- One sheet of a motor's stator core. Thirty, bonded together, make a core 10.5 mm high, and 10.8 mm is the limit.
- Datum: the motor's axis, with one tooth on +x.
- Inside: an aluminium tube, 49.9 mm across, bonded. A 2 mm key stands at radius 24.7 mm on +x.
- Outside: 42 turning magnets with faces at radius 36 mm. Keep at least 0.3 mm free.
- 36 teeth, each with its own coil: two layers of 0.55 mm wire on each side over 0.1 mm of insulation, from radius 27 to 34.7 mm. The wire is laid in from outside.
- Flux: about 38 µWb a pole, alternating at 124 Hz.
- 45,000 sheets a year.

Alternating flux heats solid iron, so the core is made of thin M270-35A sheets, 0.35 mm each, with a phosphate film between them. At 45,000 a year a progressive die pays, and it repeats every slot.

The outside is 71.2 mm, for a 0.4 mm air gap. Teeth are 2.2 mm wide and carry 38 µWb / (2.2 × 10.5 mm²) = 1.6 T, about as much as this steel takes well. Wider teeth would take room from the copper. The ring behind them is 1.8 mm deep and carries half that flux at about 1.0 T.

Each tooth ends in a 4.6 mm shoe, which gathers flux and keeps the coil in. The openings between shoes are at least 1.5 mm, so insulated wire still passes. Slot corners have 0.2 mm radii.

The bore is 50 mm, leaving 0.1 mm for adhesive. The 2.2 mm key notch lies behind a tooth, where the iron is deepest.

The part in CadQuery (millimetres):

```python
"""Stator lamination."""

from math import cos, radians, sin
import cadquery as cq

MAGNET_BORE = 72
TEETH = 36
AIR_GAP = 0.4
STATOR_D = MAGNET_BORE - 2 * AIR_GAP
STATOR_BORE = 50
SHEET_T = 0.35
TOOTH_W = 2.2
TOOTH_ROOT = 26.8
TOOTH_NECK = 34.6
SHOE_W = 4.6
SHOE_RISE = 0.3
SLOT_CORNER = 0.2
KEY_R = 24.7  # a dowel lies in a groove of the tube and a notch of the stack
KEY_NOTCH_D = 2.2


def polar(radius, angle):
    return radius * cos(radians(angle)), radius * sin(radians(angle))


def turned_by(point, angle):
    c, s = polar(1, angle)
    return point[0] * c - point[1] * s, point[0] * s + point[1] * c


def slot_corners():
    """Corners (x, y) of the winding slot that follows the tooth on +x."""
    flank = [(TOOTH_ROOT, TOOTH_W / 2), (TOOTH_NECK, TOOTH_W / 2),
             (TOOTH_NECK + SHOE_RISE, SHOE_W / 2), (STATOR_D / 2 + 0.6, SHOE_W / 2)]
    return flank + [turned_by((x, -y), 360 / TEETH) for x, y in reversed(flank)]


def winding_slot():
    corners = slot_corners()
    profile = cq.Sketch().polygon(corners + corners[:1]).vertices().fillet(SLOT_CORNER)
    return cq.Workplane("XY").placeSketch(profile).extrude(SHEET_T).val()


slot = winding_slot()

result = (
    cq.Workplane("XY")
    .circle(STATOR_D / 2)
    .circle(STATOR_BORE / 2)
    .extrude(SHEET_T)
    .cut(cq.Workplane("XY").center(KEY_R, 0).circle(KEY_NOTCH_D / 2).extrude(SHEET_T))
    .polarArray(0, 0, 360, TEETH)
    .eachpoint(lambda loc: slot.moved(loc), combine="cut")
)
```
